Sensors on a moving carriage read bent sheet flags fixed along the front web of a welded steel beam. Each flag needs a firm, threaded seat on that 12 mm web. The flag is 2 mm thick and 240 mm long, with an upright 36 mm high. Two M5 × 10 screws hold it, 120 mm apart and 22 mm above its tongue, through upright slots that allow for setting. The passing sensors leave 72 mm free in front of the web. The flag weighs a few hundred grams and is never touched in use, but the beam is painted after welding and stands in a dusty welding shop. Sixty seats a year are wanted.

Flat bar needs only a saw cut and two tapped holes, so I take S235 bar of 30 × 12 mm, cut 160 mm long and welded to the web. The holes lie 20 mm from each end, away from the end welds, and are tapped after welding.

With 2 mm of flag under the head, an M5 × 10 screw enters 8 mm. The 12 mm bar takes all of that, so the screw stays 4 mm short of the beam's web. The pad leaves 60 mm to the passing sensors. Its 30 mm height backs most of the flag's upright, and the flag's slots take up what error the welding leaves.

The part in build123d (millimetres):

```python
"""Flag pad."""

from types import SimpleNamespace as Sizes
from build123d import *

FLAG = Sizes(length=240, early=170, wall=2, pad=(160, 30, 12), rise=22, screws=[(-60, 0), (60, 0)])
ADD = Mode.ADD
CUT = Mode.SUBTRACT
ON_END = (Align.CENTER, Align.CENTER, Align.MIN)
MIDDLE = [(0, 0)]


def rods(d, z0, z1, spots=MIDDLE, on=Plane.XY, mode=ADD):
    with Locations(*[on.location * Pos(x, y, min(z0, z1)) for x, y in spots]):
        Cylinder(d / 2, abs(z1 - z0), align=ON_END, mode=mode)


def holes(d, z0, z1, spots=MIDDLE, on=Plane.XY):
    rods(d, z0, z1, spots, on, CUT)


def outline(corners):
    """A polygon in the open sketch; a corner's third number rounds it."""
    turning = sum(a[0] * b[1] - a[1] * b[0] for a, b in zip(corners, corners[1:] + corners[:1]))
    face = Face(Wire.make_polygon([c[:2] for c in (corners if turning > 0 else corners[::-1])]))
    for x, y, radius in (c for c in corners if len(c) == 3):
        face = face.fillet_2d(radius, [face.vertices().sort_by_distance((x, y, 0))[0]])
    add(face)


def prism(corners, z0, z1, on=Plane.XY, mode=ADD):
    with BuildSketch(on.offset(z0)) as shape:
        outline(list(corners))
    extrude(shape.sketch, z1 - z0, dir=on.z_dir, mode=mode)


def oblong(x0, x1, y0, y1, radius=0):
    return [(x, y, radius) if radius else (x, y) for x, y in ((x0, y0), (x1, y0), (x1, y1), (x0, y1))]


def centred(width, height, radius=0):
    return oblong(-width / 2, width / 2, -height / 2, height / 2, radius)


def plate(width, height, thick, radius=0):
    prism(centred(width, height, radius), 0, thick)


with BuildPart() as part:
    plate(*FLAG.pad)
    holes(5, 0, FLAG.pad[2], FLAG.screws)

result = part.part
```
